- Closes the lower end of a table leg and passes the load to a screwed levelling foot.
- Datum: the leg's axis, at the tube's end.
- Tube above: 80 x 80 mm outside, 4 mm wall, 6 mm corner radii. The joint is in plain sight.
- Foot: an M24 x 3 stem on the axis, entered from below and turned under load.
- An M24 nut is fixed on the upper face to lengthen the thread, but its fixing should not carry the load.
- A lock nut, 36 mm across flats, tightens against the lower face.
- Thrust: 10.5 kN upward from the stem.
- Quantity: 1,200 a year.

So that the load doesn't hang on the nut's fixing, this plate is tapped M24 itself. At 10 mm thick, less a 0.5 mm lead-in, it has 9.5 mm of thread. Counting only half of that cylinder as metal, 10.5 kN shears it at about 29 MPa.

Bending sets the material. Treated as a strip resting on two tube walls only, with half the load at a 30 mm lever and the hole taken out, the plate sees about 170 MPa. S355 gives a factor of 2.

The outline repeats the tube's, 80 mm square with 6 mm corners. A 2 mm bevel round the upper rim makes a groove for the weld, so the bead needn't stand out from the leg. The mouth of the thread opens to 25 mm to guide the stem in.

Laser cutting gives the blank, which is then bevelled and tapped. Thread and lock nut seat are masked when the leg is coated.

The model, in OpenSCAD:

```openscad
// Bottom plate. The lower face is z = 0; the tube's end is at z = BOTTOM_T.

$fn = 96;

BOTTOM_T = 10;
SEAM = 2;  // weld groove round the bottom plate
MOUTH_D = 25;
TUBE = 80;
TUBE_R = 6;
STEM_D = 24;

eps = 0.01;

module plate() {
    c = TUBE / 2 - TUBE_R;
    hull()
        for (x = [-c, c], y = [-c, c])
            translate([x, y, 0]) {
                cylinder(h = BOTTOM_T - SEAM, r = TUBE_R);
                translate([0, 0, BOTTOM_T - SEAM])
                    cylinder(h = SEAM, r1 = TUBE_R, r2 = TUBE_R - SEAM);
            }
}

// tapped M24, with a 90 degree countersink from below
module stem_hole() {
    sink = (MOUTH_D - STEM_D) / 2;
    translate([0, 0, -eps])
        cylinder(h = BOTTOM_T + 2 * eps, d = STEM_D);
    translate([0, 0, -eps])
        cylinder(h = sink + eps, r1 = MOUTH_D / 2 + eps, r2 = STEM_D / 2);
}

difference() {
    plate();
    stem_hole();
}
```
